A robot charges by backing onto a dock. Two live copper bars must be held apart from each other and from the steel frame behind them.

- Datum: the midpoint between the bars, x level.
- Bars: 70 × 12.7 × 9.5 mm, lying level, 22 mm apart in height. Each has M4 threads at x -22, 0 and 22.
- A lead's ring terminal, 8 mm wide with its tail turned back 9 mm to one side, is screwed to each bar's middle thread from behind. It must lie on the bar itself, which is nickel-plated.
- The steel wall is 33 mm behind the bars' backs, with M4 threads at x ±45, 18 mm above and below.
- The cover in front has a window of 78 × 43 mm, which should not open into the robot. Its inner face is 4 mm in front of the bars' backs.
- 58 V, 10 A. The dock's contacts press with 20 N on each bar.

The robot is built 50 times a year.

I cut it from 8 mm acetal sheet and drill it: it insulates, takes up little moisture and is tough enough for screws. At 104 × 50 mm it overlaps the cover's window on all sides, by 13 mm at the ends and 3.5 mm above and below. But it doesn't close it: its face lies 4 mm behind the cover, and that gap stops a finger, not a wire or a splash. A self-adhesive strip of closed-cell foam, 3 mm wide and 5 mm thick, must go round the outer edge of its face to fill the gap; the 1 mm of squeeze keeps it shut if the cover stands a little off. The strip is stuck to the cover's inner face, since glue holds poorly on acetal.

Four 25 mm spacers carry it from the steel wall, which makes up the 33 mm and leaves room for the leads. The 40 N from the dock over a 90 mm span gives 0.9 N·m. With both slots taken out of the section that is about 3 MPa.

Each bar is held by two screws from behind, at x ±22, so no screw head shows on the contact face. Behind each middle thread a slot of 22 × 12 mm goes right through. The terminal lies in it on the bar itself, so the joint doesn't clamp plastic, which would creep and let it work loose. The slots sit 4.5 mm off centre, toward the terminal's tail, and leave 10 mm of acetal between them.

CAD program (build123d, mm):

```python
"""Insulator. The bars lie on its face at z = 0, with y up. It stands on four spacers from the steel wall, which takes the push of the dock's sprung contacts."""

from build123d import *

CLEAR = {3: 3.4, 4: 4.5, 5: 5.5, 6: 6.6, 8: 9}
CONTACTS_Z = (76, 98)
CONTACT_SCREW = 22
INSULATOR = (104, 50, 8)
INSULATOR_SCREW = (45, 18)
TERMINAL_SLOT = (22, 12)
TERMINAL_REACH = 9


def four(x, y):
    return [(sx * x, sy * y) for sx in (-1, 1) for sy in (-1, 1)]


pitch = CONTACTS_Z[1] - CONTACTS_Z[0]
with BuildPart() as insulator:
    with BuildSketch():
        RectangleRounded(*INSULATOR[:2], 4)
        with Locations((TERMINAL_REACH / 2, 0)), GridLocations(0, pitch, 1, 2):  # a lead's ring terminal lies here, on the bar itself
            SlotOverall(*TERMINAL_SLOT, mode=Mode.SUBTRACT)
    extrude(amount=-INSULATOR[2])
    with Locations(*four(*INSULATOR_SCREW), *four(CONTACT_SCREW, pitch / 2)):
        Hole(CLEAR[4] / 2)

result = insulator.part
```
